Design the left side wall of an oud's pegbox. Eleven wooden pegs pass through both walls and hold the strings by friction. Datum: the centreline of the neck's end face, 4.1 mm down it from its front edge, where the nut's seat ends; lengths run toward the tip.

The box is 36 mm wide outside at the root, and each side tapers in by 2 degrees. The root meets the neck on a face 27 degrees off square. A root block 26 mm wide fills the first 23 mm. A tip piece closes the box at about 190 mm, with a tenon 14 mm wide and 9 mm long. A bent back is glued along the rear edge.

The pegs taper 1:30 and are 7.9 mm thick where they enter on their head side. They stand 14 mm apart, the first at 35 mm and 4.7 mm behind the datum. The row falls back by 1 degree for 122 mm, then curves forward at 45 mm radius. Heads alternate, five on this side. The wall carries 198 N toward the root. 150 a year.

Eleven bores in a row are what weakens this wall. I make it of mahogany, 6 mm thick and 20 mm high. Thick and thin bores alternate, so between them about 14 − (7.9 + 7.1) / 2 = 6.5 mm of wood remains, and at least 3.5 mm to either edge. Across a bore the section is (20 − 7.9) × 6 = 73 mm², so 198 N gives 2.7 MPa. At the first bore the strings run about 6.4 mm in front of the wall's middle, which also bends it: 198 × 6.4 / 375 mm³ = 3.4 MPa more. The front edge thus bears about 6 MPa, and mahogany crushes at some 45 MPa along the grain.

The front edge is a gentle hump of 325 mm radius that turns into a hollow of 100 mm radius and a short straight to the tip. It is rounded to 2 mm for the hand; the rear edge stays square for gluing.

Inside, shallow rebates take the root block and the tip's tenon, which locates both. At least 4 mm of wall is left there.

The wall is routed from both sides without holes. The seats are drilled and reamed once the box is glued up, through both walls in line, because a peg grips only if both its seats lie on one taper. Here five are the thick ends and six the thin ends, about 7 mm across.

The part in CadQuery (millimetres):

```python
"""Left cheek. side: 1 for the left cheek, -1 for the right, as seen from behind. The peg seats are reamed through the glued-up box."""

from math import cos, hypot, radians, sin, tan
import cadquery as cq

NUT_W = 36
SCARF = 45
BOX_BEND, BOX_RISE, BOX_TAPER = 72, 12, 2
BOX_PATH = ((325, -21.5), (100, 32), (15, 0))  # the cheeks' front edge
CHEEK_T = 6
CHEEK_H = 20
CHEEK_ROUND = 2
ROOT_L = 23
ROOT_W = 26
TENON_W, TENON_L = 14, 9
PEGS = 11
PEG_PITCH = 14
PEG_FIRST, PEG_FALL, PEG_PATH = (35, -4.7), 1, ((122, 0), (45, 25))  # a straighter row than the cheeks' curve, so that each string clears the nearer pegs
PEG_D = 8.3
PEG_TAPER = 1 / 30
PEG_OUT = 11.5
LONG_SHANK = 46


def run(size, angle):
    return size * radians(abs(angle)) if angle else size


def chain(start, heading, steps, length, inset=0):
    """The point at a length along tangent lines (length, 0) and arcs (radius, angle), set off to their left by inset."""
    x, y = start
    way = radians(heading)
    for size, angle in steps:
        part = min(length, run(size, angle))
        turn = radians(angle) * part / run(size, angle)
        chord = 2 * size * sin(abs(turn) / 2) if angle else part
        x += chord * cos(way + turn / 2)
        y += chord * sin(way + turn / 2)
        way += turn
        length -= part
    return x - inset * sin(way), y + inset * cos(way)


def half_width(y):
    return NUT_W / 2 - y * tan(radians(BOX_TAPER))


def peg_seat(k):
    """Peg k's shank in the pegbox, from under its collar inwards."""
    y, z = chain(PEG_FIRST, -PEG_FALL, PEG_PATH, k * PEG_PITCH)
    side = 1 if k % 2 else -1
    return cq.Solid.makeCone(
        PEG_D / 2,
        (PEG_D - LONG_SHANK * PEG_TAPER) / 2,
        LONG_SHANK,
        pnt=cq.Vector(side * (half_width(y) + PEG_OUT), y, z),
        dir=cq.Vector(-side, 0, 0),
    )


# ends and middles of the arcs, then the end of the straight
bend_1 = run(*BOX_PATH[0])
bend_2 = bend_1 + run(*BOX_PATH[1])
stops = (0, bend_1 / 2, bend_1, (bend_1 + bend_2) / 2, bend_2, bend_2 + run(*BOX_PATH[2]))
front = [chain((0, 0), BOX_RISE, BOX_PATH, stop) for stop in stops]
back = [chain((0, 0), BOX_RISE, BOX_PATH, stop, -CHEEK_H) for stop in stops]
BOX_END = front[-1]


def on_front(point):
    return any(hypot(point.y - y, point.z - z) < 0.1 for y, z in front)


side = 1

far = BOX_END[0] + CHEEK_H
outline = (
    cq.Workplane("XY")
    .polyline([(side * (half_width(y) - t), y) for y, t in ((-1, 0), (-1, CHEEK_T), (far, CHEEK_T), (far, 0))])
    .close()
    .extrude(2 * CHEEK_H, both=True)
)
cheek = (
    cq.Workplane("YZ")
    .moveTo(*front[0])
    .threePointArc(front[1], front[2])
    .threePointArc(front[3], front[4])
    .lineTo(*front[5])
    .lineTo(*back[5])
    .lineTo(*back[4])
    .threePointArc(back[3], back[2])
    .threePointArc(back[1], back[0])
    .close()
    .extrude(side * NUT_W)
    .intersect(outline)
)
cheek = (
    cheek.edges()
    .filter(lambda e: e.Length() > 2 * CHEEK_T and on_front(e.startPoint()) and on_front(e.endPoint()))
    .fillet(CHEEK_ROUND)
)

# scarf to the neck
scarf = (
    cq.Workplane("XY")
    .box(2 * NUT_W, CHEEK_H, 4 * CHEEK_H)
    .translate((0, -CHEEK_H / 2, 0))
    .rotate((0, 0, 0), (1, 0, 0), BOX_BEND - SCARF)
)
cheek = cheek.cut(scarf)

# rebate for the root block
cheek = cheek.cut(cq.Workplane("XY").box(ROOT_W, 2 * ROOT_L, 4 * CHEEK_H))

# rebate for the tip's tenon
tenon = (
    cq.Workplane("XY")
    .box(TENON_W, 2 * TENON_L, 4 * CHEEK_H)
    .rotate((0, 0, 0), (1, 0, 0), BOX_RISE + sum(angle for _, angle in BOX_PATH))
    .translate((0, *BOX_END))
)
cheek = cheek.cut(tenon)

for k in range(PEGS):
    cheek = cheek.cut(cq.Workplane(obj=peg_seat(k)))

result = cheek
```
